A hand lever that releases a welding carriage from its rail turns and slides in this boss, which bolts to the front of the chassis: an 8 mm wall with a 20 mm bore and two M5 threads 19 mm either side of it. The 10 mm shaft runs in two bushes 10 × 12 × 10 mm, takes 544 N from a cam 12 mm behind the wall's front face when open, and is drawn inward by a spring of 13.5 mm diameter between boss and cam that shortens from 11 to 8 mm; a 5 mm hardened pin in the lever's collar stands out 5.5 mm at 10 mm radius, and must lock at 0° and 90°, turn only after a 3 mm pull, and stop at 190° against a hand's 150 N at 92 mm. A control box overhangs the wall by 22 mm, 16 mm above the shaft, and the collar has to lie in front of it; 300 a year.

Bearing, latch and stop all act round one axis, so I mill them into one 6061 piece. A boss 34 mm long puts the collar 12 mm in front of the box, and its 28 mm diameter passes 2 mm beneath it.

The bushes sit at the two ends of their seat, 24 mm apart between middles. The cam's 544 N acts 17 mm behind the inner one, which therefore carries 544 × 41 / 24 = 930 N, or 9.3 MPa. The spigot's end holds an 8 mm deep pocket for the compressed spring.

The front face has a curved groove 3 mm deep, with notches 6 mm deep at 0° and 90°. Pulled out by 3 mm, the pin leaves its notch but still reaches 2.5 mm into the groove, whose end stops it at 190°. A hand's 150 N × 92 mm puts 1,380 N on the pin, 110 MPa on 5 × 2.5 mm of aluminium. The alloy yields at about 275 MPa.

The model, in CadQuery:

```python
"""Cam boss.

The origin lies on the shaft's axis in the wall's front face. z runs forward out of the wall, x level to the right-hand screw as seen from the front, y up to the control box.
The lever's 0° is at +x, and it opens from x toward y.
"""

import cadquery as cq
from math import acos, cos, degrees, radians, sin

BOTH = (-1, 1)
CLEAR = {3: 3.4, 4: 4.5, 5: 5.5, 6: 6.6}  # ISO 273 medium
LEAD_IN = 0.4
RUNNING = 0.04  # taken off a shaft that turns or slides
END_PLAY = 0.1
HEAVY_PIN = (5, 16)
CHASSIS_Y = (-48, 48)
BAY_Y = (-40, 26)
BUSH_D = 12
LATCH_SPRING = {"wire": 1, "outer": 13.5, "active_coils": 3, "free_length": 22, "fitted_length": 11}  # 19 N
LATCH_PULL = 3  # the lever is pulled out this far before it turns
BOSS_D, BOSS_L, BOSS_FLANGE, BOSS_SPIGOT, BOSS_SCREWS = 28, 34, 5, 20, 19
LATCH_ROOM = (14.5, LATCH_SPRING["fitted_length"] - LATCH_PULL)  # the latch spring's pocket in the spigot
SWING_R, SWING_GROOVE = 10, 3  # radius and depth of the lever's stop groove
LATCH_NOTCH = 5.4
LATCH_DEPTH = 6
LEVER_SWING, FREE_WHEEL = 190, 90  # wheels open; pinion lifted with the wheels still shut. The lever latches shut and at FREE_WHEEL


def polar(radius, angle):
    return radius * cos(radians(angle)), radius * sin(radians(angle))


def stop_groove(level, radius, angles, pin, depth):
    """A curved groove whose ends meet a pin at the two angles."""
    play = degrees(END_PLAY / radius)
    start, end = angles[0] + play, angles[1] - play
    middle = (start + end) / 2
    inner, outer = radius - pin / 2 - END_PLAY, radius + pin / 2 + END_PLAY
    return (
        cq.Workplane("XY", origin=(0, 0, level))
        .moveTo(*polar(outer, start))
        .threePointArc(polar(outer, middle), polar(outer, end))
        .tangentArcPoint(polar(inner, end), relative=False)
        .threePointArc(polar(inner, middle), polar(inner, start))
        .tangentArcPoint(polar(outer, start), relative=False)
        .close()
        .extrude(-depth)
    )


spigot = BAY_Y[0] - CHASSIS_Y[0]
shut = degrees((LATCH_NOTCH - HEAVY_PIN[0]) / 2 / SWING_R)  # the first notch's wall is the lever's stop

# The flange's straight sides touch the boss and the round ends
end_r = 6
touch = degrees(acos((BOSS_D / 2 - end_r) / BOSS_SCREWS))
bx, by = polar(BOSS_D / 2, touch)
ex, ey = polar(end_r, touch)
ex += BOSS_SCREWS
tip = BOSS_SCREWS + end_r

flange = (
    cq.Workplane("XY")
    .moveTo(-bx, by)
    .threePointArc((0, BOSS_D / 2), (bx, by))
    .lineTo(ex, ey)
    .threePointArc((tip, 0), (ex, -ey))
    .lineTo(bx, -by)
    .threePointArc((0, -BOSS_D / 2), (-bx, -by))
    .lineTo(-ex, -ey)
    .threePointArc((-tip, 0), (-ex, ey))
    .close()
    .extrude(BOSS_FLANGE)
)

boss = (
    flange
    .union(cq.Workplane("XY").circle(BOSS_D / 2).extrude(BOSS_L))
    .union(cq.Workplane("XY").circle((BOSS_SPIGOT - RUNNING) / 2).extrude(-spigot))
    .cut(stop_groove(BOSS_L, SWING_R, (5 * shut, LEVER_SWING), HEAVY_PIN[0], SWING_GROOVE))
    # latch notches
    .faces(">Z").workplane(origin=(0, 0, 0))
    .pushPoints([polar(SWING_R, a) for a in (shut, FREE_WHEEL)])
    .hole(LATCH_NOTCH, LATCH_DEPTH)
    # screw holes
    .faces(">Z").workplane(origin=(0, 0, 0))
    .pushPoints([(s * BOSS_SCREWS, 0) for s in BOTH])
    .hole(CLEAR[5])
    # latch spring's pocket
    .faces("<Z").workplane(origin=(0, 0, 0))
    .hole(*LATCH_ROOM)
    # reamed bore with its lead-in
    .faces(">Z").workplane(origin=(0, 0, 0))
    .cskHole(BUSH_D, BUSH_D + 2 * LEAD_IN, 90)
)

result = boss
```
